The owner of a window robot fills its tanks through a well in the side wall. A closure is wanted that keeps water in at any attitude, opens with a fingernail and cannot be lost.

- Datum: centre of the filling hole, on the face around it; u runs along the well, and depth runs into the tank.
- Filling hole: 11 mm across at the face, where a lead-in 0.4 mm deep brings it to 10.2 mm, then narrowing to 10 mm at the tank's inside, 7.1 mm deep in all.
- Second hole: 3 mm across at the tank's inside, at u -11.7, just as deep and with the same taper and lead-in.
- Well: an oval 32.5 x 14 mm, centred on the datum, rising 2 mm above the face to the robot's outer wall. The closure should end flush there. The face is only the top of two bosses: one round the filling hole, 13.2 mm long in u and as wide as the well, and one 5.4 mm across round the second hole. Elsewhere the well's floor lies 5.5 mm deeper.
- Opening force: roughly 5 to 15 N.
- Contact with water and mild glass cleaner; opened before most uses.
- Two per robot, 120,000 a year.

Sealing, flexing and staying attached can all come from one piece of rubber. I press it in EPDM, which stands water and mild cleaners, and part the mould under the head, so no flash line crosses the sealing stem.

The stem is 4.5 mm long and 10.4 mm across at its inner end. It tapers as the hole does, and is 0.3 mm over it from the hole's lead-in to the 0.6 mm chamfer on its own end. It is hollow from its inner end, which leaves a wall of about 1.7 mm that gives as it goes in. I estimate 9 N to pull it out; that needs a test.

The head is an oval flap, 27 x 13.4 x 2 mm, flush with the wall. It is shifted 2.4 mm toward the tether, so 5 mm of the well stays open at the other end for a fingernail.

The tether is a 3.2 mm peg through the second hole. Behind the tank's wall its barb widens to 4.2 mm. The barb's slope lets it in, and its shoulder keeps it there when the stem is out.

The model, in CadQuery:

```python
"""Filler plug. x is the brief's u; z points out of the tank and counts from the robot's middle, so the datum face is at z = 118 and the outer wall at 120."""

from math import radians, tan
import cadquery as cq

DRAFT = 0.6  # degrees, on every moulded wall, boss and rib that has none of its own
WALL_FACE_X = 120
TANK_X = (83, 112.5)
TANK_WALL = 1.6
FLAP = (27, 13.4, 2)
FLAP_AT = -2.4
NECK_D, NECK_GRIP, PLUG_STEM_L, PEG_D, PEG_AT = 10, 0.4, 4.5, 3, -11.7  # the stem pulls out at about 9 N; the barbed peg stays in
NECK_X = WALL_FACE_X - FLAP[2]


def lean(run, draft=DRAFT):
    """How far a drafted face moves sideways over that run."""
    return abs(run) * tan(radians(draft))


def pin(d, tip, root, draft=DRAFT, x=0):
    """A round boss or cored hole along z: d across at its tip, wider toward its root."""
    radii = (d / 2, d / 2 + lean(root - tip, draft))[::1 if tip < root else -1]
    cone = cq.Solid.makeCone(*radii, abs(root - tip), pnt=cq.Vector(x, 0, min(tip, root)))
    return cq.Workplane(obj=cone)


barb = TANK_X[1] - TANK_WALL - 0.3

flap = (
    cq.Workplane("XY", origin=(FLAP_AT, 0, NECK_X))
    .slot2D(*FLAP[:2])
    .extrude(FLAP[2])
    .faces(">Z").edges().fillet(0.6)
)
stem = (
    pin(NECK_D + NECK_GRIP, NECK_X - PLUG_STEM_L, NECK_X)
    .faces("<Z").edges().chamfer(0.6)
)
plug = (
    flap.union(stem)
    .cut(pin(NECK_D - 3, NECK_X, NECK_X - PLUG_STEM_L))
    .union(pin(PEG_D + NECK_GRIP / 2, barb, NECK_X, x=PEG_AT))
    .union(pin(PEG_D - 0.6, barb - 2, barb, 24, x=PEG_AT))
)

result = plug
```
